A slide bore in a brake caliper is open at its inboard end and has to be closed for good against water and salt. The same part must hold a rubber bushing in place.

Datum is the shoulder inside the bore; measure toward the open end. The bore is 46 mm wide and 25 mm long from there, in cast iron, and the space beyond it is free. On the shoulder lies the bushing's flange, 46 mm wide and 2.3 mm thick, which must be held squeezed to 2 mm. A guide pin of 35 mm diameter ends 20 mm from the shoulder, and comes to 24 mm when the caliper slides outward. It must not touch the closure.

There is no pressure, only spray, stones and vibration. The closure goes in last, from outside, with a simple punch. Quantity: 200,000 a year.

A drawn steel cup, pushed in open end first, does both jobs: its rim holds the flange and its bottom closes the bore. It is 26 mm long. With the rim 2 mm from the shoulder, the inside of the bottom lies at 27 mm, 3 mm beyond the pin's nearest approach. The cup then stands 3 mm out of the bore.

The outside is 46.09 mm, a light press fit that grips over about 22 mm of straight wall. A wall of 1 mm leaves 4.5 mm round the pin.

The bottom's inside radius is 3 mm, three times the thickness, so that the sheet draws without tearing. The blank is about 80 mm wide, 1.7 times the cup, which soft DC01 takes in one draw. Zinc plating protects it from salt.

The part in CadQuery (millimetres):

```python
"""Trailing cup.

z = 0 is the outside of the bottom, 28 mm from the bore's shoulder when fitted; z runs to the open rim, toward the shoulder.
"""

import cadquery as cq

CUP_T = 1
TRAIL_CUP_D = 46
TRAIL_CUP_L = 26

bore = TRAIL_CUP_D
length = TRAIL_CUP_L
bend = 3 * CUP_T

r = bore / 2 + 0.045

result = (
    cq.Workplane("XY")
    .circle(r)
    .extrude(length)
    .faces("<Z")
    .edges()
    .fillet(bend + CUP_T)
    .faces(">Z")
    .shell(-CUP_T)
)
```
